We need the upright for the corners of a wheeled machine cart, 12,000 a year, one design for all four corners. Heights are from its foot, which stands on the floor plate.

- Below: a castor's M12 stem comes up 20 mm on the centre of the 50 mm square corner. The floor's outer corner is rounded to R22.
- Above: a 6 mm soft cap with a barbed plug for a 10.3 mm hole, on the same centre. Its top must lie at 685 mm.
- Sides: 50 mm deep rails butt against the two inner faces, flush outside. Each is held by a bracket with one M6 screw at 603 mm, 30 mm in from the outer face.
- A scanner hangs on an outer face by two M6 slot nuts for an 8 mm slot, at 651 and 664 mm, 13 mm from the face's inner edge.

If the cart rocks onto two feet, a post carries at most 750 N. Indoor use.

Everything except the screw holes is the same along the whole height, so this is an extruded 6063-T6 profile, sawn to 685 − 6 = 679 mm.

The section is 50 mm square with one R22 corner and 4 mm walls. An 18 mm round core runs up the centre with a 10.3 mm bore. That suits an M12 thread, so the foot is threaded 24 deep for the 20 mm stem, and the same bore takes the cap's plug at the top untouched. A 3 mm diagonal web ties the core to two opposite corners.

Both outer faces have a slot with an 8.2 mm mouth, 13 mm from the inner edge. One post can then be turned to any corner and still offer the scanner its slot.

A 4 mm wall is thin for an M6 thread. Inside pads thicken it to 8 mm where the bracket screws enter. The 750 N load is small for this section; the connections set its form.

The part in CadQuery (millimetres):

```python
"""Corner post."""

import cadquery as cq

PITCH = {2.5: 0.45, 3: 0.5, 4: 0.7, 5: 0.8, 6: 1, 8: 1.25, 12: 1.75, 16: 1.5}
TABLE = 800  # height
POST, POST_ROUND, PROFILE_WALL, CORNER_CAP = 50, 22, 3, 6
RAIL_HEIGHT = 67
EDGE_SLOT = 13
SLOT_MOUTH = 8.2
SLOT_LIP = 3
SLOT_WIDTH = 16
SLOT_DEPTH = 10
CASTOR = 100
FLOOR = 15
POST_LENGTH = TABLE - CORNER_CAP - CASTOR - FLOOR
BRACKET_HOLE = 15
POST_THREAD = 24
SCREW_PAD = 8


def tap_drill(d):
    return round(d - PITCH[d] + 0.01, 1)


BRACKET_IN = 30
POST_SCREW_Z = TABLE - RAIL_HEIGHT - BRACKET_HOLE - CASTOR - FLOOR


def block(x0, x1, y0, y1, radius=1.0):
    return (
        cq.Workplane("XY")
        .center((x0 + x1) / 2, (y0 + y1) / 2)
        .rect(x1 - x0, y1 - y0)
        .extrude(POST_LENGTH)
        .edges("|Z")
        .fillet(radius)
    )


def t_slot():
    """An 8 mm slot for M6 slot nuts that opens toward +y at the origin."""
    mouth = (
        cq.Workplane("XY")
        .polyline([
            (-SLOT_MOUTH / 2 - 1.5, 1),
            (-SLOT_MOUTH / 2, -0.5),
            (-SLOT_MOUTH / 2, -SLOT_LIP - 1),
            (SLOT_MOUTH / 2, -SLOT_LIP - 1),
            (SLOT_MOUTH / 2, -0.5),
            (SLOT_MOUTH / 2 + 1.5, 1),
        ])
        .close()
        .extrude(POST_LENGTH)
    )
    return mouth.union(block(-SLOT_WIDTH / 2, SLOT_WIDTH / 2, -SLOT_DEPTH, -SLOT_LIP, 0.5))


def post_outline(inset=0):
    """The round corner points toward +x +y."""
    return (
        cq.Workplane("XY")
        .rect(POST - 2 * inset, POST - 2 * inset)
        .extrude(POST_LENGTH)
        .edges("|Z and (<X or <Y)")
        .fillet(1)
        .edges("|Z and >X and >Y")
        .fillet(POST_ROUND - inset)
    )


def post_profile():
    half = POST / 2
    along = half - BRACKET_IN
    web = (
        cq.Workplane("XY")
        .rect(56, PROFILE_WALL)
        .extrude(POST_LENGTH)
        .rotate((0, 0, 0), (0, 0, 1), 45)
        .translate((-2.5, -2.5, 0))
    )
    profile = (
        post_outline()
        .cut(post_outline(PROFILE_WALL + 1))
        .union(web)
        .union(cq.Workplane("XY").circle(9).extrude(POST_LENGTH))
        .union(block(2 - half, SCREW_PAD - half, along - 6, along + 6))
        .union(block(along - 6, along + 6, 2 - half, SCREW_PAD - half))
    )
    slots = ((EDGE_SLOT - half, half, 0), (half, EDGE_SLOT - half, -90))
    for x, y, angle in slots:
        housing = block(-12, 11, -SLOT_DEPTH - 2.5, -1)
        profile = profile.union(housing.rotate((0, 0, 0), (0, 0, 1), angle).translate((x, y, 0)))
        profile = profile.cut(t_slot().rotate((0, 0, 0), (0, 0, 1), angle).translate((x, y, 0)))
    return profile.cut(cq.Workplane("XY").circle(tap_drill(12) / 2).extrude(POST_LENGTH))


def post_screw_holes():
    along = POST / 2 - BRACKET_IN
    side = cq.Workplane("YZ", origin=(-POST / 2, along, POST_SCREW_Z)).circle(3).extrude(SCREW_PAD)
    front = cq.Workplane("XZ", origin=(along, -POST / 2, POST_SCREW_Z)).circle(3).extrude(-SCREW_PAD)
    return side, front


result = post_profile().cut(cq.Workplane("XY").circle(6).extrude(POST_THREAD))
for hole in post_screw_holes():
    result = result.cut(hole)
```
